Between the top and bottom rails of a carrier's end frame stand two posts, which keep crates from pushing through. We need 160 posts a year.

- Both rails are aluminium tube, 30 mm square, with 25 mm of flat across each face. Their facing sides are 330 mm apart.
- The post's axis is vertical and meets both rails in the middle of their faces.
- Load: 508 N against the frame's top rail, whose middle lies 345 mm above the post's foot. Two posts and two uprights share it equally.
- The post may not stand out beyond the rails, front or back.
- Rain and sun; painted with the frame. Low mass.

Each post takes a quarter of the push, 127 N. At its foot that bends it with 127 N x 0.345 m = 44 Nm.

I choose 30 x 30 x 2 mm square tube in 6063-T6. Its section modulus, with the rounded corners, is 1.89 cm³, so the stress is 23 MPa. That is low enough even beside the welds, where the heat softens this alloy.

A 30 mm post lies flush with the rails front and back, and the frame needs only one size of tube.

The ends are sawn square at 330 mm. Their side walls butt against the flat faces, but the front and back walls, which take most of the bending, stand over the rails' rounded corners. There a gap opens to 2.5 mm at the outside, and the weld must fill it. There are no holes, notches or mitres, so a stop on the saw sets the only dimension that matters.

The part in build123d (millimetres):

```python
"""Frame post, laid along x: its foot is at x = 0, and +x points up in the frame."""

import math
from build123d import *

CLEAR = {4: 4.5, 5: 5.5, 6: 6.6, 8: 9, 10: 11, 12: 13.5}  # clearance holes
DECK_W, DECK_L, DECK_Z = 770, 1150, 515
BEARER_L = 414
BEARER_H = 20
END_BAR_L, END_BAR_Y, END_BAR_MITRE = 761.5, 556.8, 6  # a bar under each end frame: length, distance from the carrier's middle, and mitre
RAIL, RAIL_WALL, RAIL_R = 30, 2, 2.5
FRAME_H = 390
FRAME_CLIP = 130
FRAME_BOLTS_X = (-306, -123, 123, 306)
FRAME_SLEEVE = 14
FRAME_Y = (DECK_L - RAIL) / 2
MITRE = 22.5
UPRIGHT_X = (DECK_W - RAIL) / 2
UPRIGHT_L = FRAME_H - FRAME_CLIP - RAIL / 2 * math.tan(math.radians(MITRE))
CLIP_RUN = FRAME_H - RAIL / 2 - UPRIGHT_L
GATE_H = 240
GATE_L = 1084
HINGE_Y = 352
HINGE_SCREW = 18
LATCH_Y, LATCH_Z = 500, DECK_Z + GATE_H - RAIL / 2
LATCH_SCREWS = [(x, y) for x in (-30, 2) for y in (-9.5, 9.5)]
KEEPER_SCREWS = [(FRAME_Y - LATCH_Y, y) for y in (-10, 10)]
HINGE_NUT, LATCH_NUT = (5, 7, 12), (3, 5, 9)  # rivet nuts: thread, outside and length


def outline(corners, plane=Plane.XY):
    """A sketch through corners (u, v) or (u, v, fillet radius)."""
    with BuildSketch(plane) as sketch:
        Polygon(*[c[:2] for c in corners], align=None)
        for u, v, *radius in corners:
            if radius:
                fillet(sketch.vertices().sort_by_distance((u, v, 0))[0], radius[0])
    return sketch.sketch


TUBES = {
    "Frame upright": dict(length=UPRIGHT_L, mitres=(0, MITRE), holes=[(LATCH_Z - DECK_Z + y, 0, LATCH_NUT[1]) for _, y in KEEPER_SCREWS]),
    "Frame diagonal": dict(length=CLIP_RUN * math.sqrt(2), mitres=(-MITRE, MITRE)),
    "Frame top rail": dict(length=2 * (UPRIGHT_X - CLIP_RUN), mitres=(-MITRE, MITRE)),
    "Frame bottom rail": dict(length=DECK_W - 2 * RAIL, bolts=[(DECK_W / 2 - RAIL + x, 0) for x in FRAME_BOLTS_X]),
    "Frame post": dict(length=FRAME_H - 2 * RAIL),
    "Gate top rail": dict(length=GATE_L, holes=[(GATE_L / 2 + e * (LATCH_Y + x), z, LATCH_NUT[1]) for e in (-1, 1) for x, z in LATCH_SCREWS]),
    "Gate bottom rail": dict(length=GATE_L, holes=[(GATE_L / 2 + y + dy, HINGE_SCREW - RAIL / 2, HINGE_NUT[1])
                                                   for y in (-HINGE_Y, HINGE_Y) for dy in (-HINGE_SCREW, HINGE_SCREW)]),
    "Gate post": dict(length=GATE_H - 2 * RAIL),
    "Deck bearer": dict(length=BEARER_L, depth=BEARER_H),
    "Deck end bar": dict(length=END_BAR_L, mitres=(END_BAR_MITRE, -END_BAR_MITRE), bolts=[(END_BAR_L / 2 + x, FRAME_Y - END_BAR_Y) for x in FRAME_BOLTS_X]),
}


def tube(length, mitres=(0, 0), depth=RAIL, holes=(), bolts=()):
    """A length of square tube along x from 0; a positive mitre moves the cut's +y side toward +x."""
    start, end = (RAIL * math.tan(math.radians(m)) for m in mitres)
    with BuildPart() as rail:
        with BuildSketch(Plane.YZ.offset(-RAIL)):
            RectangleRounded(RAIL, depth, RAIL_R)
            RectangleRounded(RAIL - 2 * RAIL_WALL, depth - 2 * RAIL_WALL, RAIL_R - RAIL_WALL, mode=Mode.SUBTRACT)
        extrude(amount=length + 2 * RAIL)
        extrude(outline([(-start, -RAIL), (length - end, -RAIL), (length + end, RAIL), (start, RAIL)]), RAIL, both=True, mode=Mode.INTERSECT)
        for x, z, d in holes:
            with Locations(Location((x, RAIL / 2, z), (-90, 0, 0))):
                Hole(d / 2, RAIL / 4)
        for x, z in bolts:
            with Locations(Location((x, -RAIL / 2, z), (90, 0, 0))):
                Hole(CLEAR[8] / 2)
                Hole(FRAME_SLEEVE / 2, RAIL / 4)
    return rail.part


result = tube(**TUBES['Frame post'])
```
